This band joins the cast tub of an outdoor robot to its lid. Datum: hull centre, x right, y forward, z up from the top of the tub's rim.

The rim is a tongue 3.8 mm thick and 4 high, and the joint to it must be watertight. Its outer flank runs at x = ±175.5 and y = ±362.5, with corners cut from (175.5, 256) to (79.5, 362.5).

The lid's flat foot lies at z = 8 and ends 3.1 mm outside that flank. It leaves a notch 77 wide open from y = 241.6 to the front, which the band must close. Twelve M4 screws hold the lid: (±168.5, ±121), (±139.6, ±285.3), (±90.1, 340.3), (0, 231.5), (0, -355.5).

A 4 x 4 sponge cord seals the lid at 30% squeeze and must pass inside the screws. An antenna and a vent, both M6 x 0.75, stand in the notch at y = 283 and 303. We need 60 a year.

The band is a flat ring with detail on both faces, so I cut it by laser from 12 mm 6061 plate and mill the grooves. A casting would need the same faces milled anyway.

The groove underneath is 4 mm deep and leaves 0.5 mm for adhesive on each flank of the tongue. The tongue's top sets the height. The groove on top is 4.5 wide and 2.8 deep, which squeezes the 4 mm cord by 1.2 mm.

The strip is 11.5 mm wide and swells to lugs of 11.5 mm radius round the screws, so the seal has room to pass inside them. The M4 threads are blind: 8.2 mm deep, with the drill's point ending 1.7 mm above the underside. Water in a screw hole stays out of the hull.

Under the notch I hollow the plate to a 3 mm deck. A rib 12 mm wide keeps its full height there and carries the threads for antenna and vent.

The part in build123d (millimetres):

```python
"""Seam band. Here z = 228 is the top of the tub's rim, the brief's z = 0; x and y are the brief's."""

from functools import cache
from math import atan2, degrees, dist, pi, tan
from build123d import *

HULL_X, HULL_Y, SIDE_Y, END_X, CORNER_R = 181, 368, 258, 82, 18
NOTCH_X, NOTCH_Y, NOTCH_R = 36, 244, 6
BAND_BOTTOM, BAND_TOP, BAND_WIDTH, BAND_LUG_R, NOTCH_DECK, NOTCH_RIB = 224, 236, 11.5, 11.5, 3, 12
TUB_INSET = 5.5
TUB_TOP = 228
TONGUE = 3.8
BOND_GAP = 0.5
LID_SCREW_INSET = 12.5
BAND_THREAD = 8.2
SEAL_INSET = 5
SEAL_BAY_R = 8
SEAL_MOUTH_R = 4
SEAL_GROOVE = (4.5, 2.8)
SCREW_SIDE, SCREW_CORNER = 121, 100
SCREW_LOBE = 26  # one more on each lobe beside the notch
ANTENNA = (0, 283)
VENT = (0, 303)
THREAD_PITCH = {3: 0.5, 4: 0.7, 5: 0.8, 6: 1, 8: 1.25}
DOWN = (Align.CENTER, Align.CENTER, Align.MAX)
SIDES = (-1, 1)


def rounded(corners):
    """A polygon through (x, y, corner radius)."""
    area = sum(a[0] * b[1] - b[0] * a[1] for a, b in zip(corners, corners[1:] + corners[:1]))
    with BuildSketch() as sketch:
        Polygon([c[:2] for c in corners[::1 if area > 0 else -1]], align=None)
        for x, y, radius in (c for c in corners if len(c) > 2 and c[2]):
            fillet(sketch.vertices().sort_by_distance((x, y, 0))[0], radius)
    return sketch.sketch


def sharp_corners(sketch):
    """The vertices at which the sketch that is being built has a kink."""
    ends = [(edge @ t, edge % t) for edge in sketch.edges() for t in (0, 1)]
    ways = [(v, [way for at, way in ends if (at - Vector(v)).length < 1e-4]) for v in sketch.vertices()]
    return [v for v, (a, b) in ways if abs(a.dot(b)) < 0.999]


def half_section(outside, inside=()):
    """The section of a round piece about Z: its outside and its bore as (diameter, z), both with z rising."""
    inside = inside or [(0, outside[0][1]), (0, outside[-1][1])]
    with BuildSketch(Plane.XZ) as sketch:
        with BuildLine():
            Polyline([(d / 2, z) for d, z in [*outside, *inside[::-1]]], close=True)
        make_face()
    return sketch.sketch


def drilled_depth(d, thread):
    return thread + 1.6 * THREAD_PITCH[d]


@cache
def tapped(d, thread, flat=False):
    """A blind tapped hole down from z = 0, with its core hole and the drill's point."""
    core, end = d - THREAD_PITCH[d], -drilled_depth(d, thread)
    point = [] if flat else [(0.01, end - 0.3 * core)]
    with BuildPart() as cutter:
        revolve(half_section([*point, (core, end), (core, -thread), (d, -thread), (d, 0)]), Axis.Z)
    return cutter.part


@cache
def pin(d, length):
    """A plain hole down from z = 0."""
    with BuildPart() as cutter:
        Cylinder(d / 2, length, align=DOWN)
    return cutter.part


def cut_at(places, cutter):
    """Cuts the piece that is being built at each of the places."""
    with Locations(*places):
        add(cutter, mode=Mode.SUBTRACT)


def level(points, z, down=False):
    """Places on the plane at height z; with down, they look along -Z."""
    return [Pos(x, y, z) * Rot(180 * down, 0, 0) for x, y in points]


def plan_corners(inset, notch=False):
    slant = atan2(HULL_X - END_X, HULL_Y - SIDE_Y)
    side = (HULL_X - inset, SIDE_Y - inset * tan(slant / 2), CORNER_R - inset)
    end = (END_X - inset * tan(pi / 4 - slant / 2), HULL_Y - inset, CORNER_R - inset)
    right = [(end[0], -end[1], end[2]), (side[0], -side[1], side[2]), side, end]
    if notch:
        right += [(NOTCH_X + inset, HULL_Y - inset, CORNER_R - inset), (NOTCH_X + inset, NOTCH_Y - inset, NOTCH_R + inset)]
    return right + [(-x, y, r) for x, y, r in right[::-1]]


def plan(inset, notch=False):
    return rounded(plan_corners(inset, notch))


def stations(side_ys, along_corner, rear_xs):
    """Places round the band's edge, each with its x pointing outward."""
    run = Vector(HULL_X - END_X, SIDE_Y - HULL_Y).normalized()
    x, y = END_X + along_corner * run.X, HULL_Y + along_corner * run.Y
    found = []
    for sx in SIDES:
        corner = [Location((sx * x, sy * y, 0), degrees(atan2(sy * run.X, -sx * run.Y))) for sy in SIDES]
        found += [corner[0], *(Location((sx * HULL_X, at, 0), 90 - 90 * sx) for at in side_ys), corner[1]]
    return found + [Location((at, -HULL_Y, 0), -90) for at in rear_xs]


LID_SCREWS = [*stations((-SCREW_SIDE, SCREW_SIDE), SCREW_CORNER, [0]), Location((0, NOTCH_Y, 0), 90), *stations((), SCREW_LOBE, ())[1::2]]
LID_SCREWS = [at * Pos(-LID_SCREW_INSET, 0) for at in LID_SCREWS]
LID_SCREW_POINTS = [(at.position.X, at.position.Y) for at in LID_SCREWS]


def bay(radius):
    """A U round a lid screw, open outward."""
    with BuildSketch() as sketch:
        with Locations((15, 0)):
            SlotCenterToCenter(30, 2 * radius)
    return sketch.sketch


def plan_with_bays(inset, bay_r, mouth_r):
    with BuildSketch() as sketch:
        add(plan(inset, notch=True))
        cut_at(LID_SCREWS, bay(bay_r))
        fillet(sharp_corners(sketch), mouth_r)
    return sketch.sketch


def seal_track(width):
    """A strip along the lid's seal, which passes inside the screws."""
    with BuildSketch() as sketch:
        for off, mode in ((-width / 2, Mode.ADD), (width / 2, Mode.SUBTRACT)):
            add(plan_with_bays(SEAL_INSET + off, SEAL_BAY_R + off, SEAL_MOUTH_R - off), mode=mode)
    return sketch.sketch


def band_opening():
    with BuildSketch() as sketch:
        add(plan(BAND_WIDTH, notch=True))
        with Locations(LID_SCREW_POINTS):
            Circle(BAND_LUG_R, mode=Mode.SUBTRACT)
        fillet(sharp_corners(sketch), 6)
    return sketch.sketch


def rim_strip(grow):
    """The tongue on the tub's rim; grown by the bond's gap, the groove for it under the band."""
    with BuildSketch() as sketch:
        add(plan(TUB_INSET - grow))
        add(plan(TUB_INSET + TONGUE + grow), mode=Mode.SUBTRACT)
    return sketch.sketch


def band_pocket():
    """The hollow under the floor of the lid's notch, inside the seal's groove; the rib in it carries the threads of antenna and vent."""
    front = HULL_Y - BAND_WIDTH - 1
    with BuildSketch() as sketch:
        with Locations((0, (front + NOTCH_Y) / 2)):
            RectangleRounded(2 * (NOTCH_X + 1), front - NOTCH_Y, 7)
        with Locations((0, (ANTENNA[1] + VENT[1]) / 2)):
            SlotCenterToCenter(dist(ANTENNA, VENT), NOTCH_RIB, rotation=90, mode=Mode.SUBTRACT)
    return sketch.sketch


@cache
def make_seam_band():
    with BuildPart() as band:
        with BuildSketch(Plane.XY.offset(BAND_BOTTOM)):
            add(plan(0))
            add(band_opening(), mode=Mode.SUBTRACT)
        extrude(amount=BAND_TOP - BAND_BOTTOM)
        extrude(Pos(0, 0, BAND_BOTTOM) * rim_strip(BOND_GAP), TUB_TOP - BAND_BOTTOM, mode=Mode.SUBTRACT)
        extrude(Pos(0, 0, BAND_BOTTOM) * band_pocket(), BAND_TOP - BAND_BOTTOM - NOTCH_DECK, mode=Mode.SUBTRACT)
        extrude(Pos(0, 0, BAND_TOP) * seal_track(SEAL_GROOVE[0]), -SEAL_GROOVE[1], mode=Mode.SUBTRACT)
        cut_at(level(LID_SCREW_POINTS, BAND_TOP), tapped(4, BAND_THREAD))
        cut_at(level([ANTENNA, VENT], BAND_TOP), pin(6, BAND_TOP - BAND_BOTTOM))
    return band.part


result = make_seam_band()
```
